Three spindles in a label printer wind ribbon and liner. Each is an 8 mm shaft standing out from a 6 mm aluminium wall, and each needs a housing for its bearings: 300 a year.

The datum is the wall's face. Two 608 bearings, 8 x 22 x 7 mm, carry the shaft. The wall has a seat for the first, 22 mm across and 3 mm deep, with a 16 mm hole behind it. A drum on the shaft has a 12 mm nose that must touch the second bearing's inner ring 16.5 mm from the wall. The drum widens to as much as 80 mm at 19 mm from the wall. Winding pulls sideways with about 15 N, 74 mm from the wall. The bearings should sit as far apart as this space allows. Paper dust is about.

The load hangs far out and the space is short, so I use all of it. One bearing sits 3 mm deep in the wall's seat and 4 mm in the housing, which also centres the housing on the wall. The other sits against a lip at the far end. The drum's nose pushes it toward the wall, so a loose spacer ring, 5.5 mm long, stands between the two outer rings and keeps it there. Their centres are then 12.5 mm apart. With 15 N acting 61 mm beyond the outer one, that bearing carries about 90 N, little for a 608.

The housing is turned from 6061 bar. The 22 mm bore and the flange's face are cut in one chucking, so the shaft stands square to the wall. The bore is 16.5 mm deep. The 1.5 mm lip behind it has a 16 mm hole, which clears the drum's nose by 2 mm all round. That gap lies over the space between the bearing's rings, so the lip alone doesn't keep paper dust out: both bearings must be the sealed kind, 608-2RS, which is the same size.

The body is 30 mm across and 18 mm long, so it ends 1 mm before the drum widens. A 48 x 5 mm flange takes three M4 screws on a 39 mm circle.

CAD program (CadQuery, mm):

```python
"""Spindle housing."""

import cadquery as cq

CLEAR = {3: 3.4, 4: 4.5, 5: 5.5, 6: 6.6, 8: 9}
LEAD_IN = 0.5
BEARINGS = {"608": (8, 12.5, 22, 7), "688": (8, 10.6, 16, 5), "3000": (10, 16, 26, 12)}  # bore, inner ring, outside, width
HOUSING_D = 30
HOUSING_LONG = 18
HOUSING_FLANGE = (48, 5)
HOUSING_LIP = 1.5
HOUSING_PCD = 39
SHAFT_HOLE = 16

HOUSING_OUTSIDE = [(HOUSING_FLANGE[0] - 1, 0), (HOUSING_FLANGE[0], LEAD_IN), HOUSING_FLANGE, (HOUSING_D, HOUSING_FLANGE[1]), (HOUSING_D, HOUSING_LONG - LEAD_IN), (HOUSING_D - 1, HOUSING_LONG)]
HOUSING_INSIDE = [(SHAFT_HOLE, HOUSING_LONG), (SHAFT_HOLE, HOUSING_LONG - HOUSING_LIP), (BEARINGS["608"][2], HOUSING_LONG - HOUSING_LIP), (BEARINGS["608"][2], LEAD_IN), (BEARINGS["608"][2] + 1, 0)]

housing = (
    cq.Workplane("XZ")
    .polyline([(d / 2, h) for d, h in HOUSING_OUTSIDE + HOUSING_INSIDE])
    .close()
    .revolve(360, (0, 0, 0), (0, 1, 0))
)
screw_holes = (
    cq.Workplane("XY")
    .polarArray(HOUSING_PCD / 2, 90, 360, 3)
    .circle(CLEAR[4] / 2)
    .extrude(HOUSING_FLANGE[1])
)

result = housing.cut(screw_holes)
```
